Cables and an air hose follow a carriage that travels 860 mm either way from the middle of its beam. They come in from the left end, lie still as far as the middle, and go on in an energy chain that rolls out to the right and back over itself. Design what they lie in. The chain's fixed end bracket is 56 mm wide, sits 60 mm left of the middle, and has two M5 screws 30 mm apart across the travel. Three supports, at -800, 0 and +800 mm, each offer two M5 threads 15 mm either side along the travel. Allow 105 N in all. Dust and film settle on everything; 80 a year.

Sides are needed to keep both the loose leads and the moving chain in line, so I take an aluminium channel, 70 mm wide, 45 mm high and 3 mm thick. Inside it measures 64 mm, which leaves 4 mm on each side of the chain's bracket. The length is 1,720 mm, the same as the travel: the left half holds the leads and the right half holds the chain's lower run.

Between supports 800 mm apart the load gives under 2 MPa, so a standard 6063 section is ample. It only needs sawing and eight 5.5 mm holes in the floor: six for the supports, two for the chain.

The model, in CadQuery:

```python
"""Tray."""

import cadquery as cq

TRAY_L = 1720
TRAY_W = 70
TRAY_H = 45
TRAY_WALL = 3
TRAY_BRACKETS_X = (-800, 0, 800)
BRACKET_PITCH = 30
CHAIN_END_PITCH = 30
CHAIN_X = -60
CLEAR = {3: 3.4, 4: 4.5, 5: 5.5, 6: 6.6, 8: 9, 12: 14}

bracket_holes = [(x + i * BRACKET_PITCH / 2, 0) for x in TRAY_BRACKETS_X for i in (-1, 1)]
chain_holes = [(CHAIN_X, i * CHAIN_END_PITCH / 2) for i in (-1, 1)]

channel = cq.Workplane("XY").box(TRAY_L, TRAY_W, TRAY_H, centered=(True, True, False)).cut(
    cq.Workplane("XY", origin=(0, 0, TRAY_WALL)).box(
        TRAY_L, TRAY_W - 2 * TRAY_WALL, TRAY_H - TRAY_WALL, centered=(True, True, False)
    )
)
holes = (
    cq.Workplane("XY")
    .pushPoints(bracket_holes + chain_holes)
    .circle(CLEAR[5] / 2)
    .extrude(TRAY_WALL)
)
tray = channel.cut(holes)

result = tray
```
